A small pad glued to a performer's upper lip drives a pivoted sensor lever. Something thin must link the two.

- It is held in the lever's sleeve, in a 1.0 mm hole, by an M2 set screw 5 mm behind the sleeve's tip. Behind the screw there is at least 30 mm of free depth.
- Its far end enters the pad's hole, 1.0 mm wide and 5 mm deep.
- To suit different faces, that end must be adjustable from 46 to 70 mm beyond the sleeve's tip.
- Without moving the lever, the end must also trim at least 3 mm up or down.
- The lever's spring pulls at the pad with about 0.1 N. The link should yield if knocked, and allow re-bending by hand.
- It works close to the mouth, with breath and sweat. Ten a year.

One piece of round wire gives both adjustments, since it can slide and turn in the sleeve. It is 0.8 mm in diameter, which runs freely in the 1.0 mm holes.

The wire has a 32 mm tail, a slight bend of 5° at 30 mm radius, and a 43 mm front length. With the end 70 mm out, about 7.5 mm of tail is still in the sleeve, past the screw at 5 mm. Drawn back to 46 mm, the bend just reaches the tip.

The 5° bend does the trimming. It puts the end 43 × sin 5° = 3.7 mm off the lever's line, or nearly 4 mm with the bend itself, so turning the wire moves the pad up or down by that much.

At full reach, 0.1 N × 70 mm gives 140 MPa, well within spring-hard phosphor bronze. The bronze doesn't rust near the mouth. The wire is cut and bent on a simple former.

CAD program (CadQuery, mm):

```python
"""Upper lip wire. The origin is the tail's end, inside the sleeve; the tail runs along z toward the pad, and the wire bends toward x."""

import math
import cadquery as cq

WIRE_D = 0.8
WIRES = {"Upper lip wire": [32, (5, 30), 43]}

tail, (angle, radius), end = WIRES["Upper lip wire"]
d = WIRE_D


def bend_point(degrees):
    a = math.radians(degrees)
    return radius * (1 - math.cos(a)), tail + radius * math.sin(a)


path = (
    cq.Workplane("XZ")
    .lineTo(0, tail)
    .threePointArc(bend_point(angle / 2), bend_point(angle))
    .line(end * math.sin(math.radians(angle)), end * math.cos(math.radians(angle)))
    .wire()
)

result = cq.Workplane("XY").circle(d / 2).sweep(path)
```
